This is the removable front end of a survey boat's float: it parts the water, seals the tube and takes knocks from quay walls. 80 a year.

Datum is the tube's front end, on its axis. The tube is a flat-sided oval, 176 high × 120 wide outside, wall 2.5. Inside it, from 14 mm deep, a ring narrows the bore to 164 × 108. Your part carries a seal ring with its O-ring: bore 153 × 97, 15 long, lying from 13 to 28 mm deep. Two M4 screws come through the tube 7 mm from its end, 40 degrees to each side of the keel.

The finished outline ends 202 mm ahead of the datum and 11 mm above the axis. A 6 mm thick rubber bumper forms its front 70 mm. The hollow gets filled with buoyancy foam.

Worst knock: a 30 kg boat at 1.1 m/s, 18 J, on one nose. The seal grips, so give people a way to get the part off.

A double-curved hollow with a stepped spigot would need a costly tool, and 80 a year won't pay for one. I print it in PA12 powder, standing on its spigot, then seal the pores and paint it.

- Shell: a full ogive, 2.5 mm thick. Under the bumper the body steps in by 6 mm, so rubber and nylon finish flush.
- Spigot: 170.4 × 114.4 mm, 0.3 mm clear a side in the tube and 13 mm long. Behind it a narrower sleeve, 152.7 × 96.7 mm, takes the seal ring with a 0.15 mm bond line.
- Screws: two bosses hold M4 inserts in blind holes. Water that follows a screw stops there.
- Removal: two slots in the seam, 2 × 14 mm, let a turned screwdriver ease the part off its O-ring.

The back is open, so the foam can be poured in and can support the thin wall. Whether wall, foam and bumper together survive the 18 J knock has to be tested.

CAD program (CadQuery, mm):

```python
"""Nose."""

import math
import cadquery as cq

BOND = 0.15  # bond line round sintered pieces
FLOAT_W = 120
FLOAT_WALL = 2.5
FLOAT_H = 176  # whole depth from keel to deck, partly under water
DECK = FLOAT_H / 2
DECK_R = FLOAT_W / 2
NOSE_L, NOSE_FULLNESS, NOSE_TIP_Z, BUMPER_L, BUMPER_WALL = 202, (2.8, 1.55), 11, 70, 6
CAP_WALL = 2.5
CAP_FIT = FLOAT_WALL + 0.3
CAP_SPIGOT = 13
MOUTH_LAND = 6
SEAL_T = 15
SEAL_BORE = 11.5
CAP_SCREW_IN, CAP_SCREW_ANGLE, PRY_ANGLE, PRY_SLOT = 7, 40, 75, (2, 14)


def oval(x, inset=0, w=FLOAT_W, h=FLOAT_H, z=0):
    """A float's section at x."""
    return cq.Workplane("YZ", origin=(x, 0, z)).slot2D(h - 2 * inset, w - 2 * inset, 90)


def round_bilge(x, angle, sunk=0):
    """Two places on the tube's outside, at an angle to each side of the keel."""
    return [
        cq.Plane(cq.Location((x, 0, DECK_R - DECK), (180 + side * angle, 0, 0)) * cq.Location((0, 0, DECK_R - sunk)))
        for side in (-1, 1)
    ]


def cap_screws(x, sunk=0):
    """The two screws through the tube's bilge into a nose or tail."""
    return round_bilge(x, CAP_SCREW_ANGLE, sunk)


def nose_body(start, end, inset=0):
    """The ogive between two distances ahead of the tube, less a wall."""
    p, q = NOSE_FULLNESS
    sections, length = [], NOSE_L - inset
    first, last = (math.asin(min(d / length, 0.998)) for d in (start, end))
    for k in range(9):
        u = math.sin(first + (last - first) * k / 8)
        size = (1 - u ** p) ** (1 / q)
        sections.append(oval(-u * length, 0, (FLOAT_W - 2 * inset) * size, (FLOAT_H - 2 * inset) * size, NOSE_TIP_Z * (1 - size)))
    return cq.Workplane(obj=cq.Solid.makeLoft([s.val() for s in sections]))


def cap_spigot():
    """What nose and tail have inside the tube: a spigot with two blind screw bosses, and a sleeve for the seal ring."""
    spigot = (
        oval(0, CAP_FIT).extrude(CAP_SPIGOT)
        .faces(">X").edges().chamfer(1)
        .union(oval(CAP_SPIGOT, SEAL_BORE + BOND).extrude(SEAL_T))
        .cut(oval(0, MOUTH_LAND).extrude(CAP_SPIGOT - 3))
        .cut(oval(0, SEAL_BORE + CAP_WALL).extrude(CAP_SPIGOT + SEAL_T))
    )
    for place in cap_screws(CAP_SCREW_IN, 5):
        spigot = spigot.union(cq.Workplane(place).circle(5.5).extrude(-10))
    for place in cap_screws(CAP_SCREW_IN):
        spigot = spigot.cut(cq.Workplane(place).circle(2.5).extrude(-12.5))
    return spigot


def cap_cuts():
    """Opens a cap's shoulder, and cuts two slots in its seam in which a turned screwdriver draws it off its seal."""
    cuts = oval(0, MOUTH_LAND).extrude(-8)
    for place in round_bilge(0, PRY_ANGLE, FLOAT_WALL):
        cuts = cuts.union(cq.Workplane(place).center(-PRY_SLOT[0] / 2, 0).rect(*PRY_SLOT).extrude(5))
    return cuts


def nose_hollow():
    bumper = NOSE_L - BUMPER_L
    return nose_body(5, bumper - 9, CAP_WALL).union(nose_body(bumper - 12, NOSE_L, BUMPER_WALL + CAP_WALL))


bumper = NOSE_L - BUMPER_L
seam = cq.Solid.makeLoft([oval(-1, 0.05).val(), oval(0, 0.8).val()], True)

result = (
    nose_body(1, bumper)
    .union(cq.Workplane(obj=seam))  # the seam's edge
    .union(nose_body(bumper - 8, NOSE_L, BUMPER_WALL))  # stub for the bumper
    .cut(nose_hollow())
    .cut(cap_cuts())
    .union(cap_spigot())
)
```
